- One sheet of a motor's stator core; sheets are bonded into a stack 10.5 mm high. About 30,000 a year.
- Angles from the middle of one tooth, radii from the motor's axis, in mm.
- Rotor inside: 41.2 diameter, 20 poles, up to 3,190 rpm.
- Housing outside: bore 68, with a keyway 2.1 wide out to radius 35, at −10°. The stack is bonded in and gives off its heat there.
- Winding: 18 coils, one round each tooth, each of 26 wires of 0.67 mm, laid by a 1.4 mm needle from the bore. Slots are lined with 0.2 mm paper.
- End caps locate by three pegs, 1.0 diameter, at radius 31.9, at 0°, 100° and 260°.
- Peak torque on the whole stack: 1.24 N m.

At 3,190 rpm ten pole pairs take the field through 532 full cycles a second, so the core needs thin, low-loss sheet: M270-35A, 0.35 mm, thirty to the stack. At 30,000 a year it is stamped on a progressive die, which cuts odd and even slots in separate stations.

The bore is 42 mm, for an air gap of 0.4 mm. Teeth are 3.4 mm wide with 5.3 mm tips. The tips leave about 2 mm between them, enough for the 1.4 mm needle. Behind the slots at least 2.4 mm of steel remains, where a tooth's flux splits in two.

The outside is 67.9 mm, which leaves 0.05 mm all round for adhesive. A tab 2 mm wide stands in the keyway and takes the torque: 1.24 / 0.034 = 36 N over thirty sheets.

The 1.1 mm peg holes lie at the roots of three teeth. They serve first for the stacking pins.

The part in FreeCAD (millimetres):

```python
"""Stator lamination."""

import FreeCAD as App
import Part
from FreeCAD import Vector
from math import cos, radians, sin, tan

SLOTS = 18
FIRST_TOOTH = 10
STATOR_D = 68
STATOR_BORE = 42
STATOR_PLAY = 0.1
SHEET = 0.35
TOOTH_W, TIP_W, TIP_X, ROOT_X, ROOT_W, SLOT_R = 3.4, 5.3, 22.2, 31.2, 8.8, 0.2
KEY_W = 2
KEY_OUT = 0.8
PEG_X = 31.9
PEG_HOLE = 1.1
PEG_ANGLES = (0, 100, 260)
Z = Vector(0, 0, 1)


def polar(r, angle):
    return r * cos(radians(angle)), r * sin(radians(angle))


def outline(corners):
    """A polygon of (x, y) corners; a third size is the radius of the corner."""
    points = [Vector(c[0], c[1], 0) for c in corners]
    arcs = []
    ends = []  # where each corner starts and stops
    for i, corner in enumerate(corners):
        p = points[i]
        if len(corner) == 2:
            arcs.append([])
            ends.append((p, p))
            continue
        r = corner[2]
        a = (points[i - 1] - p).normalize()
        b = (points[(i + 1) % len(points)] - p).normalize()
        half = a.getAngle(b) / 2
        start = p + a * (r / tan(half))
        stop = p + b * (r / tan(half))
        middle = p + (a + b).normalize() * (r / sin(half) - r)
        arcs.append([Part.Arc(start, middle, stop).toShape()])
        ends.append((start, stop))
    edges = []
    for i, arc in enumerate(arcs):
        edges += [Part.LineSegment(ends[i - 1][1], ends[i][0]).toShape(), *arc]
    return Part.Face(Part.Wire(edges))


def across_slot(points):
    """Points beside a tooth, mirrored to the next tooth's side of the slot."""
    c, s = polar(1, 360 / SLOTS)
    return [(x * c + y * s, x * s - y * c, *rest) for x, y, *rest in reversed(points)]


def slot_corners():
    side = [(STATOR_BORE / 2 - 1, TIP_W / 2), (TIP_X, TIP_W / 2, SLOT_R), (TIP_X, TOOTH_W / 2, SLOT_R), (ROOT_X, TOOTH_W / 2, SLOT_R), (ROOT_X, ROOT_W / 2)]
    return [*side, *across_slot(side)]


ring = Part.makeCylinder((STATOR_D - STATOR_PLAY) / 2, SHEET)
ring = ring.cut(Part.makeCylinder(STATOR_BORE / 2, SHEET))
key = Part.makeBox(2 * KEY_OUT, KEY_W, SHEET, Vector(STATOR_D / 2 - KEY_OUT, -KEY_W / 2, 0))

# turned together, so that the seams of the ring fall in the key and in a slot
part = ring.fuse(key).removeSplitter().rotated(Vector(), Z, -FIRST_TOOTH)

slot = outline(slot_corners()).extrude(Vector(0, 0, SHEET))
slots = [slot.rotated(Vector(), Z, i * 360 / SLOTS) for i in range(SLOTS)]

# for the stacking pins, then for the insulators' pegs
pegs = [Part.makeCylinder(PEG_HOLE / 2, SHEET, Vector(*polar(PEG_X, a), 0)) for a in PEG_ANGLES]

result = part.cut(slots + pegs)
Part.show(result)
```
